A drone's landing legs fold for transport. This part holds the leg tube and turns in a clevis. The datum is the pivot; the standing leg leans 16 degrees outward.

- Clevis: gap 12.2 mm, pivot pin 5.96 mm, ceiling 21 mm above the pivot, with screw heads that hang down to 18.8 mm. Its cheeks reach 8 mm below the pivot and 18.5 mm outboard, where they end in an 8 mm radius.
- Lock pin: 5.96 mm, crossing 12 mm above the pivot while the leg stands.
- Stop: a vertical wall 7 mm inboard, starting 8.8 or 12 mm above the pivot, depending on the clevis. Its face is 3.4 mm wide; its back is 13 mm inboard.
- The leg folds inboard under that wall, by 90 or 106 degrees.
- Leg: carbon tube, 25 mm outside, axis 3 mm outboard of the pivot. It must be replaceable.
- Landing: 184 N upward at the foot, 126 mm outboard.
- Outdoors; 480 a year.

Landing turns the leg outward with 184 N x 126 mm = 23 N m. The wall takes this about 13 mm above the pivot, so it presses with 1.8 kN. In the clevis with the shorter wall that falls on about 7 mm², or 260 MPa, which is why I mill the part from 7075.

The 12 mm tongue leaves 0.1 mm on each side in the gap. Its heel is cut at 16 degrees to the leg, so it lies flat on the wall when the leg stands.

The tube goes 30 mm deep into a 25.05 mm bore. A bonded tube could not be replaced, so the socket has a 1.6 mm slit and two M3 screws that clamp it. The clamp lugs begin 15 mm below the pivot, beyond the wall's back when the leg is folded level. A 40 mm saw cuts the slit, which runs out in the saw's arc and leaves the top of the barrel closed. Four shallow flutes mark the outer side.

The model, in CadQuery:

```python
"""Leg socket. Stands along its leg, with the pivot at the origin."""

import math
import cadquery as cq


def sin(degrees):
    return math.sin(math.radians(degrees))


def cos(degrees):
    return math.cos(math.radians(degrees))


CLEAR = {2.5: 2.8, 3: 3.2, 4: 4.2}
LEAD_IN = 0.4  # chamfer at the mouth of a fit
PIN_D = 6  # bore for the pivot pin
SPLAY = 16
LEG_OFFSET = 3
LEG_TONGUE_W, LEG_TONGUE_R = 12, 7
LOCK_Z, LOCK_TOP = 12, 18
SOCKET_D, SOCKET_TOP, SOCKET_END, SOCKET_FLOOR = 30, -11, -44, -14
CLAMP_X, CLAMP_ZS, CLAMP_END, CLAMP_W, CLAMP_TOP, SLIT = -13.5, (-23, -38), -18, 14, -15, 1.6
SOCKET_BORE, SPOT_FACE = 25.05, 6.2
SOCKET_FLUTES, FLUTE_D, FLUTE_DEPTH, FLUTE_L = (45, 68), 10, 0.7, 15  # angles from the outer side
SAW_D, SAW_AT = 40, (-26.5, -31)  # the slit runs out in the arc of its saw
LOCK_HOLE = 6.1
SIGNS = (1, -1)


def fitted(part, plane, spots, d, depth):
    """A hole with a lead-in from each spot on the plane down."""
    return part.copyWorkplane(cq.Workplane(plane)).pushPoints(spots).cskHole(d, d + 2 * LEAD_IN, 90, depth)


def turned(point, angle):
    return (point[0] * cos(angle) - point[1] * sin(angle), point[0] * sin(angle) + point[1] * cos(angle))


SOCKET_LOCK = turned((0, LOCK_Z), -SPLAY)


def flute_spots():
    """The axes of the socket's flutes."""
    r = SOCKET_D / 2 - FLUTE_DEPTH + FLUTE_D / 2
    return [(LEG_OFFSET + r * cos(angle), s * r * sin(angle)) for angle in SOCKET_FLUTES for s in SIGNS]


lugs = (
    cq.Workplane("XY", origin=(0, 0, CLAMP_TOP))
    .moveTo(LEG_OFFSET, 0)
    .circle(SOCKET_D / 2)
    .extrude(SOCKET_END - CLAMP_TOP)
    .moveTo(CLAMP_END / 2, 0)
    .rect(-CLAMP_END, CLAMP_W)
    .extrude(SOCKET_END - CLAMP_TOP)
    .edges("|Z")
    .filter(lambda e: CLAMP_END + 1 < e.Center().x < 0)
    .fillet(5.2)
)

heel, toe = (turned(p, -SPLAY) for p in ((-LEG_TONGUE_R, LOCK_TOP), (LEG_TONGUE_R, LOCK_TOP)))
tongue = (
    cq.Workplane("XZ")
    .polyline(
        [
            turned((-LEG_TONGUE_R, 0), -SPLAY),
            (-LEG_TONGUE_R, 0),
            (-LEG_TONGUE_R, SOCKET_TOP),
            (LEG_OFFSET + 13, SOCKET_TOP),
            (LEG_OFFSET + 13, -4),
            toe,
            heel,
        ]
    )
    .close()
    .extrude(LEG_TONGUE_W / 2, both=True)
    .edges("|Y")
    .filter(lambda e: e.Center().z > LOCK_Z)
    .fillet(4)
)

socket = (
    cq.Workplane("XY", origin=(0, 0, SOCKET_TOP))
    .moveTo(LEG_OFFSET, 0)
    .circle(SOCKET_D / 2)
    .extrude(SOCKET_END - SOCKET_TOP)
    .union(lugs)
    .copyWorkplane(cq.Workplane("XY", origin=(0, 0, SOCKET_TOP)))
    .pushPoints(flute_spots())
    .hole(FLUTE_D, FLUTE_L)
    .union(tongue)
)

tongue_side = cq.Plane.named("XZ", origin=(0, -LEG_TONGUE_W / 2, 0))
for spot, d in (((0, 0), PIN_D), (SOCKET_LOCK, LOCK_HOLE)):
    socket = fitted(socket, tongue_side, [spot], d, LEG_TONGUE_W)

socket_mouth = cq.Plane(origin=(LEG_OFFSET, 0, SOCKET_END), xDir=(1, 0, 0), normal=(0, 0, -1))
socket = fitted(socket, socket_mouth, [(0, 0)], SOCKET_BORE, SOCKET_FLOOR - SOCKET_END)

slit = (
    cq.Workplane("XZ")
    .pushPoints([(SAW_AT[0], SAW_AT[1] + SOCKET_END / 2)])
    .slot2D(-SOCKET_END + SAW_D, SAW_D, 90)
    .extrude(SLIT / 2, both=True)
)
clamp_spots = [(CLAMP_X, z) for z in CLAMP_ZS]
socket = (
    socket.cut(slit)
    .copyWorkplane(cq.Workplane("XZ", origin=(0, -CLAMP_W / 2, 0)))
    .pushPoints(clamp_spots)
    .hole(3, CLAMP_W)
    .pushPoints(clamp_spots)
    .hole(CLEAR[3], CLAMP_W / 2)
    .pushPoints(clamp_spots)
    .circle(SPOT_FACE / 2)
    .extrude(CLAMP_W / 2, combine="cut")
)

result = socket
```
